In a two-stage planetary drive this piece collects the torque of the first stage and passes it to the second stage's sun. At peak that is 3.4 N m, in both directions, reversing at each step.

Positions along the axis count from the motor end of the ring gear. Three first-stage planets, 4 mm wide, run from 0.3 to 4.3 mm on hardened pins of 4 mm diameter, 7.8 mm long, at 120 degrees on a radius of 11.25 mm. The second sun has a ground spigot of 7.55 mm. The second planets start at 8.5 mm, and a loose steel washer of 0.2 mm, 11 mm bore and 35 mm outside, runs between them and this piece. The ring gear's teeth leave 35.2 mm. Everything runs in grease. Please plan for 6,000 a year.

The carrier is a disc that holds three pins and a sun without play, so both go in by press fits. That asks for a strong, tough steel: 42CrMo4, turned from bar, with the holes reamed in one clamping so that their spacing holds.

It lies from 4.5 to 8.1 mm. That leaves 0.2 mm to the first planets, and 0.4 mm to the second ones for the washer and its play. The thickness is then 3.6 mm. Each pin carries 3.4 / 0.01125 / 3 = 100 N, about 2.2 mm off the face, which bends it with only 35 MPa.

The pin holes are 3.97 mm, 0.03 mm under the pins. The bore is 7.5 mm, 0.05 mm under the sun's spigot. At 30 mm the disc keeps 1.75 mm of rim outside the pins and clears the ring's teeth by 2.6 mm all round.

Three 6 mm holes between the pins save weight where little force passes. The rim is chamfered by 0.3 mm, because the washer rubs here. It also rubs over the three pin holes and the three 6 mm holes, where sharp edges would scrape it, so all six have the same chamfer on the washer's side. The pin holes keep 3.3 mm of their length for the press fit.

CAD program (FreeCAD, mm):

```python
"""First carrier. The motor end of the ring gear lies at z = 32."""

import math

import FreeCAD as App
import Part
from FreeCAD import Vector

MODULE = 0.5
SUN_TEETH = 18
PLANET_TEETH = 27
ORBIT = MODULE * (SUN_TEETH + PLANET_TEETH) / 2
PRESS = 0.015
CARRIER_Z = 36.5
SLOW_Z = 40.5
THRUST_WASHER = (11, 35, 0.2)
CARRIER_TOP = SLOW_Z - 0.2 - THRUST_WASHER[2]
CARRIER_PROFILE = [(3.75, CARRIER_Z), (14.7, CARRIER_Z), (15, CARRIER_Z + 0.3), (15, CARRIER_TOP - 0.3), (14.7, CARRIER_TOP), (4.05, CARRIER_TOP), (3.75, CARRIER_TOP - 0.3)]


def half_section(profile):
    points = [Vector(x, 0, z) for x, z in profile]
    return Part.Face(Part.makePolygon(points + points[:1]))


def holes(radius, orbit, start=0):
    cylinders = []
    for i in range(3):
        angle = math.radians(start + 120 * i)
        base = Vector(orbit * math.cos(angle), orbit * math.sin(angle), CARRIER_Z - 1)
        cylinders.append(Part.makeCylinder(radius, SLOW_Z - CARRIER_Z + 2, base))
    return cylinders


carrier = half_section(CARRIER_PROFILE).revolve(Vector(0, 0, 0), Vector(0, 0, 1), 360)
carrier = carrier.cut(holes(2 - PRESS, ORBIT) + holes(3, ORBIT - 1, 60))
rims = [e for e in carrier.Edges
        if isinstance(e.Curve, Part.Circle) and e.Curve.Radius < 3.5 and abs(e.CenterOfMass.z - CARRIER_TOP) < 0.01]
carrier = carrier.makeChamfer(0.3, rims)      # the washer rubs over these six holes

result = carrier
Part.show(result)
```
